A heating station stands on a machine's steel deck and presses a hot block up against a plastic strip. This is the plate it all stands on. Positions are from the station's centre: x along the strip, y to the rear.

- Deck: M6 threads at x ±46, y ±80. With the screws loose, the station must shift 1 mm each way in x and 0.3 mm in y.
- Two upright plates stand on it, 12 mm thick and 140 mm long in y, centred at x ±54, with M6 threads in their ends at y ±60.
- Two 12 mm guide posts at x ±30, y 52, held for good and square.
- Below, through the deck, hangs an air cylinder 44 mm square with M5 threads at ±17, ±17. Its 16 mm rod passes up through the centre.
- The cylinder pulls down with 410 N.
- Up to 60 °C; 60 a year.

The plate is 6061-T6, 120 x 180 x 16 mm, milled from both faces and anodised.

The posts settle the thickness. Pressed into 11.97 mm bores and stopped 3 mm above the underside, they are gripped over about 12 mm between the chamfers, their own diameter.

At 180 mm deep, the plate reaches past the 140 mm uprights, so the deck screws can be turned with the station complete. Their holes are slots 8.6 mm long and 6.6 mm wide, which give the 1 mm and the 0.3 mm of shift both at once. In slots 8 mm long the full 0.3 mm in y would be there only up to 0.7 mm in x, and at 1 mm the round ends would leave none.

The uprights' screws come from below, with heads sunk so that the plate lies flat. Those counterbores leave only 0.5 mm to the plate's sides; the lip carries nothing but needs a light cut.

The cylinder's four M5 screws come from above and take about 100 N each. A 26 mm centre hole clears the rod by 5 mm all round.

The model, in FreeCAD:

```python
"""Heater base."""

import FreeCAD as App
import Part
from FreeCAD import Vector

UP = Vector(0, 0, 1)
DOWN = Vector(0, 0, -1)
ORIGIN = [(0, 0, 0)]
CLEAR = {3: 3.4, 4: 4.5, 5: 5.5, 6: 6.6, 8: 9, 10: 11}
COUNTERBORE = {3: 6.5, 4: 8, 5: 9.5, 6: 11, 8: 14.5, 10: 17.5}
SUNK = 0.5  # a cap head lies so far under the face
LEAD_IN = 0.5
TIGHT = 0.03


def pair(x, y=0, z=0):
    return [(-x, y, z), (x, y, z)]


def four(x, y, z=0):
    return pair(x, -y, z) + pair(x, y, z)


NARROW_W = 120
BASE_D = 180
BASE_T = 16
SIDE_T = 12
SIDE_SCREW_Y = 60
BASE_SCREW_Y = 80
BASE_SCREW_IN = 14
BASE_SLOT = 8.6  # 2 more than its width, so that the full shift across is there at either end
POST_D = 12
POST_X = 30
POST_Y = 52
REAR_POSTS = pair(POST_X, POST_Y, BASE_T)
ROD_HOLE = 26
HEATER_CYL = dict(holes=17, m=5)


def slab(width, depth, z0, z1, r):
    """A rectangle with corners of radius r, extruded from z0 to z1."""
    box = Part.makeBox(width, depth, z1 - z0, Vector(-width / 2, -depth / 2, z0))
    upright = [e for e in box.Edges if e.BoundBox.ZLength > (z1 - z0) / 2]
    return box.makeFillet(r, upright)


def slotted(shape, length, width, points, z0, z1):
    r = width / 2
    s = length / 2 - r
    outline = Part.Wire([
        Part.LineSegment(Vector(-s, -r, z0), Vector(s, -r, z0)).toShape(),
        Part.Arc(Vector(s, -r, z0), Vector(s + r, 0, z0), Vector(s, r, z0)).toShape(),
        Part.LineSegment(Vector(s, r, z0), Vector(-s, r, z0)).toShape(),
        Part.Arc(Vector(-s, r, z0), Vector(-s - r, 0, z0), Vector(-s, -r, z0)).toShape(),
    ])
    slot = Part.Face(outline).extrude(Vector(0, 0, z1 - z0))
    for x, y, z in points:
        shape = shape.cut(slot.translated(Vector(x, y, 0)))
    return shape


def drilled(shape, d, points, out, depth):
    """Holes into the face that looks toward out."""
    for p in points:
        shape = shape.cut(Part.makeCylinder(d / 2, depth, Vector(*p), -out))
    return shape


def coned(shape, d, points, out, depth):
    for p in points:
        shape = shape.cut(Part.makeCone(d / 2, d / 2 - depth, depth, Vector(*p), -out))
    return shape


def seat(shape, d, points, out, depth):
    """A reamed or bored hole with its lead-in."""
    shape = drilled(shape, d, points, out, depth)
    return coned(shape, d + 2 * LEAD_IN, points, out, LEAD_IN)


def counterbored(shape, m, points, out, through):
    shape = drilled(shape, CLEAR[m], points, out, through)
    return drilled(shape, COUNTERBORE[m], points, out, m + SUNK)


def base_screws(width):
    return four(width / 2 - BASE_SCREW_IN, BASE_SCREW_Y)


def side_screws(width):
    return four((width - SIDE_T) / 2, SIDE_SCREW_Y)


def cylinder_holes(cylinder, z=0):
    return four(cylinder["holes"], cylinder["holes"], z)


def station_base(width):
    """The slots for the deck's screws let the station shift 0.3 each way across the strip, and 1 along it."""
    base = slab(width, BASE_D, 0, BASE_T, 3)
    base = slotted(base, BASE_SLOT, CLEAR[6], base_screws(width), 0, BASE_T)
    return counterbored(base, 6, side_screws(width), DOWN, BASE_T)


def narrow_base(cylinder):
    base = station_base(NARROW_W)
    base = drilled(base, ROD_HOLE, ORIGIN, DOWN, BASE_T)
    base = seat(base, POST_D - TIGHT, REAR_POSTS, UP, BASE_T)
    return counterbored(base, cylinder["m"], cylinder_holes(cylinder, BASE_T), UP, BASE_T)


result = narrow_base(HEATER_CYL).removeSplitter()
Part.show(result)
```
